Please design one half of a curved track that guides a microphone's slider round the calf. Two identical halves, one turned over, meet at the track's mid-height. Use the track's upright axis and that mid-height as datum.

The slider runs inside the curve, from 110 degrees on one side of the front to 110 on the other. Its neck is 4.5 mm high, and its head 8 mm high between radii 84.25 and 87.35 mm. It spans 12.5 degrees each side of its index and has to be fed in from an end. A clamp pinches the lower half with 100 N. A rider with a vibration motor is clamped on the upper half: its jaw enters the slot from outside, 4.75 mm high and in to 87.85 mm radius, and hooks under the outer lip. Inside 82 mm radius the room belongs to the slider and the leg.

In front, a carriage offers a flat face 95 mm from the axis, with M3 screws 14.5 mm each side of the middle and 7 mm from mid-height. A rail 20 mm wide stands between the screws and comes within 91 mm of the axis. A cap closes each end. The operator reads the slider's angle. 40 a year.

Splitting the track at mid-height turns a closed T-slot into two open ones. Each half prints flat on its outer face with the chamber upward, so no support spoils the running surfaces. I use PETG, solid, in 0.1 mm layers.

The band runs from 82 to 90 mm radius and each half is 8.5 mm high, which leaves a 5 mm slot between them. The chamber spans 84 to 87.6 mm and goes 1.8 mm deeper, giving the slider's head 0.25 to 0.3 mm of play a side. The 2 mm inner lip carries the clamp's pinch.

Two lugs reach forward past the rail with 0.5 mm to spare on each side. They rise to mid-height, so the halves meet there and hold the slot open. Beyond 108° the band thins to a lap for the end cap, with a counterbored M2 hole at 120°.

Ticks every 10° are cut into the flat face at its inner edge, where the slider's index passes.

The part in CadQuery (millimetres):

```python
"""Track half. The lower half; turned over, it is the upper one. z = 0 is the middle of the slot."""

from math import cos, radians, sin
import cadquery as cq

SLIDE = 0.25
LEAD_IN = 0.5
M2_CLEAR = 2.4
INSERT_D = 4
INSERT_HOLE = 6.5
TICK_W, TICK_DEPTH = 0.8, 0.4
RAIL_W = 20
CARRIAGE_BACK = 4
CARRIAGE_W = 38
ROOT_SCREW_Y = 14.5
ROOT_SCREW_Z = 7
TRACK_X, TRACK_RI, TRACK_RO, TRACK_H = 99, 82, 90, 22
SLOT_H, CHAMBER_RI, CHAMBER_RO, CHAMBER_H = 5, 84, 87.6, 8.6  # T-slot
SWEEP = 110
SLIDER_HALF = 12.5
CAP_SEAM = 108
FAIRING_END = 30
CHAMBER_END = SWEEP + SLIDER_HALF
LAP_R, CAP_SCREW_AT, CAP_SCREW_Z, CAP_SCREW_GRIP, CAP_HEAD_BORE = 85.3, 120, 7.6, 1.3, 4.4
TICK_STEP, TICK_L = 10, 3


def polar(radius, angle, z=0):
    return cq.Vector(radius * cos(radians(angle)), radius * sin(radians(angle)), z)


def radial(angle, axis=(0, 0, 0)):
    """The plane through an upright axis at that angle: x is the radius, y the height."""
    return cq.Plane(origin=axis, xDir=polar(1, angle), normal=polar(1, angle - 90))


def arc(start, points, angle):
    """A profile of radii and heights, turned about the z axis from the start angle."""
    return cq.Workplane(radial(start)).polyline(points).close().revolve(angle, (0, 0, 0), (0, 1, 0))


def drill(at, way, d, depth):
    """The cutter for a flat-bottomed hole."""
    return cq.Workplane(cq.Plane(origin=at, normal=way)).circle(d / 2).extrude(depth)


base, lip, floor = -TRACK_H / 2, -SLOT_H / 2, -CHAMBER_H / 2
inner_lip = [(CHAMBER_RI, floor), (CHAMBER_RI, lip), (TRACK_RI, lip), (TRACK_RI, base)]
section = [(TRACK_RO, base), (TRACK_RO, lip), (CHAMBER_RO, lip), (CHAMBER_RO, floor), *inner_lip]
root, gap = CARRIAGE_BACK - TRACK_X, RAIL_W / 2 + 2 * SLIDE
blend = polar(TRACK_RO, 180 - FAIRING_END)

half = arc(180 - CAP_SEAM, section, 2 * CAP_SEAM)

# Laps for the end caps
for start in (180 - CHAMBER_END, 180 + CAP_SEAM):
    half = half.union(arc(start, [(LAP_R, base), (LAP_R, floor), *inner_lip], CHAMBER_END - CAP_SEAM))

# Lugs that reach past the rail to the carriage
inside = cq.Workplane("XY", origin=(0, 0, base)).circle((CHAMBER_RO + TRACK_RO) / 2).extrude(lip - base)
step = cq.Workplane("XY", origin=(root, gap, lip)).box(
    -TRACK_RO - LEAD_IN - root, CARRIAGE_W / 2 - gap, -lip, centered=False
)
lugs = (
    cq.Workplane("XY", origin=(0, 0, base))
    .polyline([(root, gap), (blend.x, gap), (blend.x, blend.y), (root, CARRIAGE_W / 2)])
    .close()
    .extrude(lip - base)
    .cut(inside)
    .union(step)
    .mirror("XZ", union=True)
)
half = half.union(lugs)

for side in (-1, 1):
    half = half.cut(drill((root, side * ROOT_SCREW_Y, -ROOT_SCREW_Z), (1, 0, 0), INSERT_D, INSERT_HOLE))
    mouth, way = polar(TRACK_RI - 1, 180 + side * CAP_SCREW_AT, -CAP_SCREW_Z), polar(1, 180 + side * CAP_SCREW_AT)
    half = half.cut(drill(mouth, way, M2_CLEAR, TRACK_RO - TRACK_RI))
    half = half.cut(drill(mouth, way, CAP_HEAD_BORE, LAP_R - CAP_SCREW_GRIP - TRACK_RI + 1))

# Angle scale
ticks = (
    cq.Workplane("XY", origin=(0, 0, base))
    .polarArray(TRACK_RI, 180 - SWEEP, 2 * SWEEP, 2 * SWEEP // TICK_STEP + 1)
    .box(2 * TICK_L, TICK_W, 2 * TICK_DEPTH)
)
half = half.cut(ticks)

result = half
```
